Design the fixed axle on which one travel wheel of a trolley turns. It is held at one end only, in an aluminium plate 20 mm thick with a reamed 16 mm hole.

From the plate's outer face (datum): the wheel is 36 mm wide and must start 2 mm out. It holds two 20 x 42 x 12 ball bearings, one flush with each face, and is kept on by a standard 20 x 1.2 shaft circlip. A steel channel wall stands 46 mm from the datum. On the plate's inner face go an M12 washer of 2.5 mm and a self-locking nut 14.4 mm high; 25 mm are free there.

The worst load is 1,800 N upward in the middle of the wheel, when two wheels carry everything. The nut must be tightened after the wheel is on and before the plate goes into the channel, with only the pin's outer end in reach. The trolley runs in dust; 800 pins a year.

A self-locking nut drags the pin round with it, and the wheel hides everything but the outer end. That end therefore has a hexagon socket, 8.1 across flats and 8 deep, for an 8 mm key. A round hole drilled 12 deep gives the broach room for its chips.

The rest is turned from C45 bar. A 26 mm collar, 2 mm thick, seats on the plate and spaces the inner bearing. The journal is 19.99 mm for a sliding fit, with the circlip's groove at the wheel's outer face. It ends 41 mm out, 5 mm short of the channel.

The 15.96 mm spigot is 17 mm long, shorter than the plate, so the nut clamps the plate and not the shoulder. Bending at the plate's face is 1,800 x 20 = 36 N m over 399 mm³, or 90 MPa, low for C45. A relief 3 mm wide lets the M12 thread run out. The pin is zinc-plated with its fits masked.

The part in CadQuery (millimetres):

```python
"""Wheel pin. A key in its socket holds it while the lock nut is run on."""

import math
import cadquery as cq

WHEEL_BEARING = (20, 27, 42, 12)  # 6004
SEAT_PLAY = 0.01
EDGE = 0.5  # lead-in at seats and shaft ends
PIN_CLIP = (19, 1.3, 1.2, 2.6)  # DIN 471 20 x 1.2
TRAVEL_WHEEL_W = 36
COLLAR_D, COLLAR_L, SPIGOT_D, SPIGOT_L, PIN_THREAD_L, PIN_END = 26, 2, 16, 17, 23, 3
PIN_RELIEF = (9.4, 3)
PIN_SOCKET, PIN_SOCKET_HOLE = (8.1, 8), (8.3, 12)  # across, deep: for an 8 mm key, ISO 2936


def turned(*profile):
    """Revolves a profile of (diameter, z) about z."""
    points = [(diameter / 2, z) for diameter, z in profile]
    return cq.Workplane("XZ").polyline(points).close().revolve(360, (0, 0, 0), (0, 1, 0))


def hexagon(flats, z, height):
    radius = flats / math.sqrt(3)
    corners = [(radius * math.cos(math.radians(60 * k)), radius * math.sin(math.radians(60 * k))) for k in range(6)]
    return cq.Workplane("XY", origin=(0, 0, z)).polyline(corners).close().extrude(height)


def groove(outer, inner, z, width):
    """A ring to cut a groove that starts at z."""
    return cq.Workplane("XY", origin=(0, 0, z)).circle(outer / 2).circle(inner / 2).extrude(width)


PIN_TOP, PIN_TIP, SPIGOT_FIT = COLLAR_L + TRAVEL_WHEEL_W + PIN_END, -SPIGOT_L - PIN_THREAD_L, SPIGOT_D - 0.04
PIN_SEAT = WHEEL_BEARING[0] - SEAT_PLAY
PIN_JOURNAL = [(PIN_SEAT - 2 * EDGE, PIN_TOP), (PIN_SEAT, PIN_TOP - EDGE), (PIN_SEAT, COLLAR_L), (COLLAR_D, COLLAR_L)]
PIN_SHANK = [(9.6, PIN_TIP), (12, PIN_TIP + 1.2), (12, -SPIGOT_L), (SPIGOT_FIT - 2 * EDGE, -SPIGOT_L), (SPIGOT_FIT, EDGE - SPIGOT_L), (SPIGOT_FIT, 0), (COLLAR_D, 0)]

pin = (
    turned((0, PIN_TIP), *PIN_SHANK, *PIN_JOURNAL[::-1], (0, PIN_TOP))
    .cut(groove(COLLAR_D, PIN_CLIP[0], COLLAR_L + TRAVEL_WHEEL_W, PIN_CLIP[1]))
    .cut(groove(COLLAR_D, PIN_RELIEF[0], -SPIGOT_L - PIN_RELIEF[1], PIN_RELIEF[1]))
    .faces(">Z").workplane().hole(*PIN_SOCKET_HOLE)
    .cut(hexagon(PIN_SOCKET[0], PIN_TOP, -PIN_SOCKET[1]))
)

result = pin
```
